- A thumb pushes this across a squeezed trigger to keep a mixer running; it must spring out when the trigger is squeezed again.
- Datum: middle plane of the trigger, x positive in the push direction. The trigger's side face is at x = -11.
- Guide in the trigger: 4.2 mm bore ending at about x = -0.2. It opens to 5.8 mm from x = -1.7 outward for the spring and to 6.7 mm from x = -5.6 outward.
- Spring: 4.6 mm bore, 5.6 mm outside, 7.5 mm long at rest, seated at x = -1.7.
- A 3.2 mm DIN 6799 clip, 0.6 mm thick, keeps the pin in.
- Catch: fixed plate at x = 5.4 to 6.8, with a 4.7 mm eye leading into a 3 mm notch. The pin must stand clear of it at rest.
- Side load when locked: about 13 N. Dust and damp.
- 30,000 pieces yearly.

Damp and a bare sliding fit call for stainless steel 304. The blank is cold headed, then the neck and clip groove are turned and the pin is tumbled.

The shank is 4 mm, for the 4.2 mm guide. A 6.5 mm button stands 4 mm out of the trigger, and its shoulder at x = -9.2 seats the spring. It meets the step at x = -5.6, which gives 3.6 mm of travel. The clip groove starts at x = -0.2, so the clip stops the pin on its way out.

At rest the tip is at x = 4.8, 0.6 mm short of the catch. Pushed in, the 2.8 mm neck spans x = 5.1 to 7.1 and leaves 0.3 mm on each side of the plate. The 4 mm head passes the eye but overlaps the closed end of the notch by about 0.5 mm. A 0.9 mm chamfer on the tip finds the eye.

CAD program (OpenSCAD, mm):

```openscad
// Lock pin. z here is the brief's x, from the same middle plane.

$fn = 96;

PLAY = 0.3;
TRIGGER_WIDTH = 22;
LOCK_D = 4;
BUTTON_D = 6.5;
BUTTON_OUT = 4;
LOCK_FLOOR = -1.7;
LOCK_NECK = 2.8;
LOCK_HEAD = 1.3;
LOCK_POINT = 0.9;
LOCK_TIP = 4.8;
CATCH_T = 1.4;
CLIP = [3.2, 7, 0.6, 2.7];  // DIN 6799
CLIP_AT = -0.2;
LOCK_SPRING = [0.5, 5.6, 3.5, 10.5, 7.5];
BUTTON_FILLET = 1;
eps = 0.01;

// start, then [diameter, end] of each step
LOCK_PIN = [
    -TRIGGER_WIDTH / 2 - BUTTON_OUT,
    [BUTTON_D, LOCK_FLOOR - LOCK_SPRING[4]],
    [LOCK_D, CLIP_AT],
    [CLIP[0], CLIP_AT + CLIP[2] + 0.05],
    [LOCK_D, LOCK_TIP - LOCK_HEAD - CATCH_T - 2 * PLAY],
    [LOCK_NECK, LOCK_TIP - LOCK_HEAD],
    [LOCK_D, LOCK_TIP]
];

// Half profile, x is the radius and y the height
module stepped(steps) {
    last = len(steps) - 1;
    polygon([
        [0, steps[0]],
        for (i = [1:last]) each [
            [steps[i][0] / 2, i == 1 ? steps[0] : steps[i - 1][1]],
            [steps[i][0] / 2, steps[i][1]]
        ],
        [0, steps[last][1]]
    ]);
}

module fillet_cutter(r) {
    difference() {
        translate([0, -eps]) square([r + eps, r + eps]);
        translate([0, r]) circle(r);
    }
}

module chamfer_cutter(c) {
    polygon([[-c - eps, eps], [eps, eps], [eps, -c - eps]]);
}

module pin() {
    rotate_extrude()
        difference() {
            stepped(LOCK_PIN);
            translate([BUTTON_D / 2 - BUTTON_FILLET, LOCK_PIN[0]])
                fillet_cutter(BUTTON_FILLET);
            translate([LOCK_D / 2, LOCK_TIP])
                chamfer_cutter(LOCK_POINT);
        }
}

pin();
```
